Between two driven axles of a pipe crawler, 70 mm apart, one gear turns freely midway and carries the drive across, with up to 83 N at each mesh. Both neighbours have 35 teeth of module 1, 20° pressure angle, 5 mm wide, from 13.2 to 18.2 mm off the hull's centre plane, and the hull's wall stands at 18.5 mm. It runs on a bronze bush 16.03 mm outside, from 13.8 to 18.4 mm, with an 18 x 0.8 mm flange at its inner end, next to a pin head 17 mm across which fills 12.8 to 13.7 mm. The crawlers take 240 of these gears a year, running greased in dry gas at 40 rpm.

The neighbours fix the teeth: 35 of module 1, 5 mm wide. What remains is how the gear sits on its bush in very little width.

The bush's flange and most of the pin's head go into a recess in the gear's inner face, 19.5 across and 1.4 deep. The head then stands only 0.4 proud, and the bush still has 3.6 mm of bore to press into, directly under the teeth. The gear's outer face lies 0.3 off the wall and the bush stands 0.2 out of that face, so only bronze can touch the wall.

The steel is 16MnCr5, hobbed and case-hardened, since each tooth meshes twice a turn, once on each flank. The 16 mm bore is ground after hardening so that the pressed bush stays round and runs true. The recess has a 0.5 mm corner fillet against quench cracks. Between bore and tooth root 8.25 mm of metal is left, and 6.5 mm around the recess, ample for 83 N.

The model, in FreeCAD:

```python
"""Idler gear.

z = 0 is its inner face, 13.2 mm off the hull's centre plane, and z points out towards the wall.
"""

import math
import FreeCAD as App
import Part
from FreeCAD import Vector

EDGE = 0.3  # edge break and lead-in
MODULE = 1
TEETH = 35
PRESSURE_ANGLE = 20
BACKLASH = 0.05  # comes off each gear
GEAR_FACE = 5
IDLER_RECESS = (19.5, 1.4)  # takes the bush's flange and the pin's head
QUENCH_FILLET = 0.5  # in the inside corners of hardened pieces
BUSH_D = 16


def corners(rows):
    """The corners of a turned outline in the XZ plane, from rows (diameter, height) or (diameter, height, chamfer)."""
    plain = [Vector(row[0] / 2, 0, row[1]) for row in rows]
    points = []
    for k, (row, at) in enumerate(zip(rows, plain)):
        neighbours = (plain[k - 1], plain[(k + 1) % len(plain)])
        points += [at + (other - at).normalize() * row[2] for other in neighbours] if len(row) > 2 else [at]
    return points


def half_section(rows):
    points = corners(rows)
    return Part.Face(Part.makePolygon(points + points[:1]))


def circle_at(shape, diameter, height):
    return [e for e in shape.Edges if isinstance(e.Curve, Part.Circle)
            and abs(e.Curve.Radius - diameter / 2) < 1e-4 and abs(e.Curve.Center.z - height) < 1e-4]


def half_tooth(radius, module, teeth):
    """Half the angle that an involute tooth takes up at that radius."""
    pitch, pressure = module * teeth / 2, math.radians(PRESSURE_ANGLE)
    involute = lambda angle: math.tan(angle) - angle
    here = math.acos(min(pitch * math.cos(pressure) / radius, 1))
    return (math.pi * module / 2 - BACKLASH) / (2 * pitch) + involute(pressure) - involute(here)


def tooth_gap(flank):
    """The gap between two teeth, from (radius, half the gap's angle) along a flank."""
    one = [Vector(r * math.cos(angle), r * math.sin(angle), 0) for r, angle in flank]
    other = [Vector(p.x, -p.y, 0) for p in one]
    root = Part.makePolygon([one[1], one[0], other[0], other[1]])
    arcs = [
        Part.Arc(*other[1:]),
        Part.Arc(other[-1], Vector(flank[-1][0], 0, 0), one[-1]),
        Part.Arc(*one[1:]),
    ]
    return Part.Face(Part.Wire(root.Edges + [arc.toShape() for arc in arcs]))


def flank_radii(module, teeth):
    pitch = module * teeth / 2
    return [pitch - 1.25 * module, max(pitch - 0.85 * module, pitch * math.cos(math.radians(PRESSURE_ANGLE))), pitch + 0.1 * module, pitch + 1.1 * module]


def gear_rows(bore, recess):
    tip = MODULE * (TEETH + 2)
    return [(recess[0], 0), (tip, 0, EDGE), (tip, GEAR_FACE, EDGE), (bore, GEAR_FACE, EDGE), (bore, recess[1], 0.2), recess]


def spur_gear(bore, recess):
    origin, axis = Vector(0, 0, 0), Vector(0, 0, 1)
    flank = [(r, math.pi / TEETH - half_tooth(r, MODULE, TEETH)) for r in flank_radii(MODULE, TEETH)]
    gap = tooth_gap(flank).extrude(Vector(0, 0, GEAR_FACE))
    gear = half_section(gear_rows(bore, recess)).revolve(origin, axis, 360)
    gear = gear.makeFillet(QUENCH_FILLET, circle_at(gear, *recess))
    # The first gap takes away the seam of the turned faces, so that no tooth is split
    gear = gear.cut([gap.rotated(origin, axis, k * 360 / TEETH) for k in range(TEETH)])
    return gear.rotated(origin, axis, 180 / TEETH)


result = spur_gear(BUSH_D, IDLER_RECESS)
Part.show(result)
```
